A sheet-steel hood covers the tilt motor of a welding positioner. It weighs about 3.5 kg, with its centre 125 mm out from the frame. Design the piece that joins it to the frame wall.

Use the tilt axis as datum, X sideways, Y up. The hood's side walls stand 198 mm apart inside, and the top of its floor is at Y −112. Screws M5 × 20 come through the wall from inside the frame, with 14 mm under their heads, at (±86, −102) and (±90, −62). A drive housing 190 mm across projects along the axis. A cable grommet, 23 mm across its lip, sits in the wall at (62, −92); its leads rise to the motor. The hood must draw straight off along the axis while those leads stay plugged in. Expect spatter and knocks. Yearly need: 200.

Thin hood sheet cannot hold M5 threads, so a thicker plate is welded inside its open end. The screws project 20 − 14 = 6 mm from the wall, and 5 mm of mild steel gives them a full thread. The load is small: 3.5 × 9.81 × 0.125 = 4.3 N m.

The plate only has to reach the four screws. It fills the hood's 198 mm width and runs from the floor at −112 up to −48, which also gives long edges to weld to sides and floor. A round cut of 194 mm clears the drive housing by 2 mm, leaving a saddle shape.

The leads decide the rest. A closed hole would trap them when the hood comes off. I cut a notch round the grommet, 1 mm clear of its lip, that widens upward into the round opening. The hood then draws off over the leads.

The laser cuts the whole outline. The threads are tapped after welding, so that heat and spatter don't spoil them.

CAD program (OpenSCAD, mm):

```openscad
// Hood flange. Its notch lets the hood slide off while the motor's leads stay plugged in

$fn = 96;
eps = 0.01;

TILT_UP = 450;
LARGE_OUTER = 190;
GROMMET = 20;
HOOD_RADIUS = 101;
HOOD_BOTTOM = 336;
COVER_SHEET = 2;
HOOD_FLANGE = 5;
HOOD_BOLT_SIZE = 5;
HOOD_BOLT_SPOTS = [[86, -102], [-86, -102], [90, -62], [-90, -62]];
HOOD_CABLE_HOLE = [-62, -92];

// Two circles (centre, radius) and the tangents between them.
module teardrop(a, ra, b, rb) {
    hull() {
        translate(a) circle(ra);
        translate(b) circle(rb);
    }
}

// Holes that the laser cuts.
module pierced(diameter, spots = [[0, 0]]) {
    for (spot = spots)
        translate(spot) circle(d = diameter);
}

x = HOOD_CABLE_HOLE[0];
y = HOOD_CABLE_HOLE[1];
half = HOOD_RADIUS - COVER_SHEET;
low = HOOD_BOTTOM + COVER_SHEET - TILT_UP;

difference() {
    linear_extrude(HOOD_FLANGE)
        polygon([[-half, low], [half, low], [half, -48], [-half, -48]]);

    translate([0, 0, -eps])
        linear_extrude(HOOD_FLANGE + 2 * eps) {
            pierced(LARGE_OUTER + 4, $fn = 360);
            teardrop([-x / 2, y / 2], 2 * GROMMET, [-x, y], GROMMET / 2 + 2.5, $fn = 180);
            pierced(HOOD_BOLT_SIZE, HOOD_BOLT_SPOTS);
        }
}
```
